An inductive switch must notice when a robot's sliding aluminium beam passes its home position at up to 1.6 m/s. The switch's face is 18 mm wide, stands 4.5 mm off the beam's side and spans from 12 mm below the beam's top edge to 6 mm above it; it detects steel up to 5 mm away but aluminium only at much less. A drive belt's upper edge runs 34 mm below the same top edge, nothing loads the part, and one is needed on each of 200 robots a year.

The switch ignores the aluminium beam at 4.5 mm, so the target has to be steel. A flat piece of 2 mm DC01 on the beam's side brings the gap down to 2.5 mm, half the switch's range.

It is 42 mm long and 44 mm high. It rises 16 mm above the beam's edge, so it covers the whole face, of which a third looks over the top. It ends 28 mm below the edge, 6 mm above the belt.

Two M4 screws hold it 20 mm below the edge. Their heads stand out about 2 mm and would nearly touch the switch, so they pass under it instead, with about 4 mm between. Laser cutting gives outline and holes in one step, and zinc plating keeps rust off.

The part in FreeCAD (millimetres):

```python
"""Home flag."""

import FreeCAD as App
import Part
from FreeCAD import Vector

THICK_SHEET = 2
CLEAR = {3: 3.4, 4: 4.5, 5: 5.5, 6: 6.6, 8: 9, 10: 11, 12: 13.5, 16: 17.5}
RIGHT = Vector(1, 0, 0)

FLAG_SEATS = [Vector(0, y, -20) for y in (-12, 12)]


def make_home_flag():
    plate = Part.makeBox(THICK_SHEET, 42, 44, Vector(0, -21, -28))
    corners = [e for e in plate.Edges if abs(e.Length - THICK_SHEET) < 1e-6]
    plate = plate.makeFillet(3, corners)
    holes = [Part.makeCylinder(CLEAR[4] / 2, THICK_SHEET, p, RIGHT) for p in FLAG_SEATS]
    return plate.cut(holes)


result = make_home_flag()
Part.show(result)
```
